Inside a sheet steel control box, four of these hold the removable front panel to the opposite wall; that makes 1,200 a year. The inner faces of panel and wall are 216 mm apart. The panel carries an M5 stud, 10 mm long, with a collar 1 mm thick at its root. On the wall side an M5 x 10 screw comes through 2 mm of sheet. The piece goes onto the panel's stud first, then the panel is slid in and screwed from the far side. A fist on the stop button may push with 200 N. Wiring and a circuit board are close by, so keep it within 14 mm across.

The piece is a long nut at both ends. I cut it from 10 mm hexagon bar in 6061, which needs no turning outside; a lathe only faces, drills and taps it. The flats take a spanner while the bar is screwed onto its stud.

Its length is 215 mm: the 216 mm gap less the stud's 1 mm collar. So it seats firmly at both ends and the panel is not pulled in.

Each end has an M5 hole 13 mm deep. The stud enters 9 mm and the screw 10 - 2 = 8 mm, so neither touches the bottom. Eight millimetres is 1.6 diameters of thread, enough in aluminium. The wall round the thread is 2.5 mm at the flats. The fist's 200 N on the 67 mm² left round one thread is 3 MPa, so a thinner bar would carry it too; the thread sets the size.

CAD program (build123d, mm):

```python
"""Box tie."""

import math
from build123d import *

Z = Vector(0, 0, 1)


def sin(degrees):
    return math.sin(math.radians(degrees))


def cos(degrees):
    return math.cos(math.radians(degrees))


def tan(degrees):
    return math.tan(math.radians(degrees))


def polar(at, r, angle):
    return (at[0] + r * cos(angle), at[1] + r * sin(angle))


def around(at, pitch_circle, count, start=45):
    return [polar(at, pitch_circle / 2, start + k * 360 / count) for k in range(count)]


MAST_HALF = 110
BOX_T = 2


def aim(at, axis, across=None):
    """The place with its origin at a point and its z along an axis."""
    return Plane(origin=at, z_dir=axis, x_dir=across).location


def outline(corners):
    """A face from its corners: (x, y), (x, y, radius), (x, y, -chamfer), or (x, y, "arc") for a point on the arc between its neighbours."""
    points = []
    for before, corner, after in zip(corners[-1:] + corners[:-1], corners, corners[1:] + corners[:1]):
        p, size = Vector(*corner[:2]), corner[2] if len(corner) > 2 else 0
        if size in (0, "arc"):
            points.append((p, size == "arc"))
            continue
        u, v = (Vector(*before[:2]) - p).normalized(), (Vector(*after[:2]) - p).normalized()
        half = u.get_angle(v) / 2
        back = size / tan(half) if size > 0 else -size
        points += [(p + u * back, False), *[(p + (u + v).normalized() * (size / sin(half) - size), True)] * (size > 0), (p + v * back, False)]
    runs = zip(points, points[1:] + points[:1], points[2:] + points[:2])
    face = Face(Wire([Edge.make_three_point_arc(a, b, c) if bulge else Edge.make_line(a, b)
                      for (a, on_arc), (b, bulge), (c, _) in runs if not on_arc and (b - a).length > 1e-6]))
    return face if face.normal_at().Z > 0 else -face


def bosses(points, axis, d, length, mode=Mode.ADD):
    with Locations(*[aim(p, axis) for p in points]):
        Cylinder(d / 2, length, align=(Align.CENTER, Align.CENTER, Align.MIN), mode=mode)


def bores(points, axis, d, depth):
    bosses(points, axis, d, depth, Mode.SUBTRACT)


def hexagon(across, z0, z1, mode=Mode.ADD):
    extrude(Plane.XY.offset(z0) * outline(around((0, 0), across / cos(30), 6, 0)), z1 - z0, dir=Z, mode=mode)


length = 2 * (MAST_HALF - BOX_T) - 1
with BuildPart() as tie:
    hexagon(10, 0, length)
    bores([(0, 0, 0)], Z, 5, 13)
    bores([(0, 0, length)], -Z, 5, 13)

result = tie.part
```
